Every tool carries one half of a quick coupling; you are to design its body, 28 mm high and 99.5 mm across like the face it meets. Datum: the tool side and the axis.

From the tool side it takes a steel clamping sleeve: 44 mm body, 47 mm flange, flange top at 17 mm. The robot pulls up on this sleeve with as much as 2,500 N. At the parting face sit two hardened bushes, 12 x 10 mm, at radius 40 (127 and 312°), which carry 120 N m, and a 15 mm connector, 14 mm high, at (0, -35), with a spare place at (0, 35). An M3 set screw from the front (-y), 19.5 mm up, holds the connector, and its lead leaves through the tool side. Twelve air passages meet the parting face on a 6.5 mm pitch (seven at x = -26, y = 0 to ±19.5; at x = 26 the same without 0 and -6.5); each needs an M5 port at the left or right.

The tool side is held by M5 screws at (±13, ±41), with 5 mm dowels at (29, -29) and (-29, 29). Air is 8 bar. Forty a year.

The pull must not depend on a press fit. The bore is 44 mm at the parting face and 47.2 mm below, and the shoulder between them rests on the sleeve's flange. After chamfers it has about 130 mm² to bear on, so 2,500 N gives some 19 MPa, which 6061 takes easily. The sleeve and the bushes take the most wear, and they are steel; the body is black anodised.

The ports lie in pockets milled in from left and right to 32 mm from the axis, so the fittings don't stick out far. The pockets are open on the tool side and end 15.5 mm up, which leaves 12.5 mm of full disc behind the parting face. The ports are staggered in two rows, 4.5 and 11 mm up.

The tightest spot is beside the bore, where about 1 mm of wall remains at the middle port. Its drilling is therefore only 6.1 mm deep. The body is turned in two chuckings, then milled and reamed.

The part in FreeCAD (millimetres):

```python
"""Loose housing. z = 0 is the tool side."""

import math
import FreeCAD as App
import Part
from FreeCAD import Vector

EDGE = 0.3  # broken edges
LEAD = 0.5  # lead-in of seats and spigots
DOWEL_PRESS = 0.02
PRESS = 0.03
DOWEL_D = 5
DOWEL_L = 20
PITCH = {2: 0.4, 2.5: 0.45, 3: 0.5, 4: 0.7, 5: 0.8, 6: 1, 16: 1, 40: 1}
POINT = math.tan(math.radians(31)) / 2  # a 118 degree drill point, per diameter
REAM_RUNOUT = 1  # the drill goes so much deeper than the reamer


class Bore:
    """A hole as a drawing calls it out."""

    def __init__(self, d, depth, thread=0, reamed=False, sink=0, seat=()):
        self.d = d
        self.depth = depth  # of the drill's full diameter, or of the reamer's in a reamed hole
        self.thread = thread  # tapped so deep
        self.reamed = reamed
        self.sink = sink  # diameter of a 90 degree countersink
        self.seat = seat  # counterbore: diameter, depth

    @property
    def drill(self):
        if self.reamed:
            return round(self.d) - (0.2 if self.d < 13 else 0.25)
        return round(self.d - (PITCH[self.d] if self.thread else 0), 2)


def polar(r, angle):
    return r * math.cos(math.radians(angle)), r * math.sin(math.radians(angle))


def circle(r, *angles):
    return [polar(r, a) for a in angles]


CHANGER_D = 99.5
HALF_H = 28
FIXED_ADAPTER_T = 4
AIR_D = 2.5
LOOSE_POCKET = (32, 24, 12.5)  # port pockets: floor from the axis, half width, shelf from the parting face
POCKET_R = 3.5
PORT_PITCH, PASSAGE_X = 6.5, 26
LOOSE_ROWS = (4.5, 11)
PORTS = [(side, k) for side in (-1, 1) for k in range(-3, 4)]
LOCK_PORTS = [(1, 0), (1, -1)]  # these two work the lock in the other half, so this half has no port there
PASSAGES = [p for p in PORTS if p not in LOCK_PORTS]
LOOSE_PORT = Bore(5, 6.1, thread=4.7, sink=5.4)  # M5 air port
LOOSE_WAYS = [(Bore(AIR_D, HALF_H - z), row) for row, z in enumerate(LOOSE_ROWS)]
HALF_SCREWS = [(x, y) for x in (-13, 13) for y in (-41, 41)]
HALF_DOWELS = [(29, -29), (-29, 29)]
HALF_THREAD = Bore(5, 12, thread=9.5, sink=5.4)
DOWEL_IN = (DOWEL_L - FIXED_ADAPTER_T) / 2
DOWEL_HOLE = Bore(DOWEL_D - DOWEL_PRESS, DOWEL_IN + 0.5, reamed=True, sink=5.6)
INSERT_D, INSERT_H, INSERT_Y = 15, 14, 35  # 16-pole inserts
INSERT_PLACES = [(0, -INSERT_Y), (0, INSERT_Y)]  # the rear place stays empty
INSERT_SINK = 0.2  # under the parting face, so the halves meet before the inserts do
INSERT_HOLE = Bore(12, HALF_H + 0.5, seat=(INSERT_D, INSERT_SINK + INSERT_H))
INSERT_SCREW_Z = 19.5
SET_THREAD = Bore(3, 9.3, thread=8.3)
SLEEVE_D = 44
SLEEVE_H = 14
SLEEVE_FLANGE_D = 47
SLEEVE_FLANGE_T = 3
SLEEVE_SHOULDER = HALF_H - SLEEVE_H + SLEEVE_FLANGE_T
PIN_ANGLES = (127, 312)  # across the axis from each other, but 5 degrees out of line, so the halves couple one way only
PINS = circle(40, *PIN_ANGLES)  # the bushes' places; the other half's locating pins enter them
BUSH_D, BUSH_H = 12, 10  # drill bush to DIN 179
BUSH_HOLE = Bore(BUSH_D - PRESS, BUSH_H + 1, reamed=True, sink=12.6)


def corners(points):
    """A turned outline (diameter, z) with its chamfers drawn in; a third number chamfers that square corner."""
    out = []
    for k, (d, z, *c) in enumerate(points):
        if not c:
            out.append((d, z))
            continue
        for near in (points[k - 1], points[(k + 1) % len(points)]):
            run = math.hypot((near[0] - d) / 2, near[1] - z)
            out.append((d + (near[0] - d) * c[0] / run, z + (near[1] - z) * c[0] / run))
    return out


def turned(*points):
    """A turned piece, from the corners (diameter, z[, chamfer]) of its half section."""
    outline = [Vector(d / 2, 0, z) for d, z in corners(points)]
    face = Part.Face(Part.makePolygon(outline + outline[:1]))
    return face.revolve(Vector(0, 0, 0), Vector(0, 0, 1), 360)


def holes(bore, places):
    """The tools that cut a bore at each place, against the place's z."""
    start = 0
    if bore.seat:
        seat_d, seat_depth = bore.seat
        wall = [(seat_d, 0), (seat_d, -seat_depth), (bore.d, -seat_depth)]
    elif bore.sink:
        wall = [(bore.sink, 0), (bore.d, (bore.d - bore.sink) / 2)]
    else:
        start = 1  # a plain bore starts clear of the face
        wall = [(bore.d, start)]
    end = bore.depth + REAM_RUNOUT * bore.reamed
    if bore.drill != bore.d:
        wall += [(d, -(bore.thread or bore.depth)) for d in (bore.d, bore.drill)]
    wall += [(bore.drill, -end), (0, -end - POINT * bore.drill)]
    tool = turned((0, start), *wall)
    return [tool.transformed(place.toMatrix()) for place in places]


def upward(points, z):
    """Places on a face that looks up."""
    return [App.Placement(Vector(x, y, z), App.Rotation()) for x, y in points]


def downward(points, z):
    """Places on a face that looks down."""
    return [App.Placement(Vector(x, y, z), App.Rotation(Vector(1, 0, 0), 180)) for x, y in points]


def outward(angle, r, z, aside=0):
    """A place on a face that looks away from the axis."""
    turn = App.Placement(Vector(0, 0, 0), App.Rotation(Vector(0, 0, 1), angle))
    return turn * App.Placement(Vector(r, aside, z), App.Rotation(Vector(0, 1, 0), 90))


def port_place(port, pocket, rows):
    side, k = port
    return outward(90 - 90 * side, pocket[0], rows[k % 2], side * k * PORT_PITCH)


def passages(*rows):
    """Where the air of those rows of ports crosses the parting face."""
    return [(side * PASSAGE_X, k * PORT_PITCH) for side, k in PASSAGES if k % 2 in rows]


def port_pockets(pocket, z_from, z_to):
    """The left and right port pockets, from their shelf at z_from out through the face at z_to."""
    floor, half, _ = pocket
    length, height = CHANGER_D / 2, abs(z_to - z_from)
    pockets = []
    for side in (-1, 1):
        x = floor if side > 0 else -floor - length
        box = Part.makeBox(length, 2 * half, 2 * height, Vector(x, -half, z_to - height))
        pockets.append(box.makeFillet(POCKET_R, [e for e in box.Edges if e.BoundBox.XLength > length / 2]))
    return pockets


def loose_housing_outline():
    return [(SLEEVE_FLANGE_D + 0.2, 0, LEAD), (CHANGER_D, 0, EDGE), (CHANGER_D, HALF_H, EDGE), (SLEEVE_D, HALF_H, EDGE),
            (SLEEVE_D, SLEEVE_SHOULDER, EDGE), (SLEEVE_FLANGE_D + 0.2, SLEEVE_SHOULDER)]


housing = turned(*loose_housing_outline())
housing = housing.cut(port_pockets(LOOSE_POCKET, HALF_H - LOOSE_POCKET[2], 0))
housing = housing.cut(holes(LOOSE_PORT, [port_place(p, LOOSE_POCKET, LOOSE_ROWS) for p in PASSAGES]))
for bore, row in LOOSE_WAYS:
    housing = housing.cut(holes(bore, upward(passages(row), HALF_H)))
housing = housing.cut(holes(INSERT_HOLE, upward(INSERT_PLACES, HALF_H)))
housing = housing.cut(holes(BUSH_HOLE, upward(PINS, HALF_H)))
housing = housing.cut(holes(HALF_THREAD, downward(HALF_SCREWS, 0)))
housing = housing.cut(holes(DOWEL_HOLE, downward(HALF_DOWELS, 0)))
housing = housing.cut(holes(SET_THREAD, [outward(-90, CHANGER_D / 2, INSERT_SCREW_Z)]))

result = housing.removeSplitter()
Part.show(result)
```
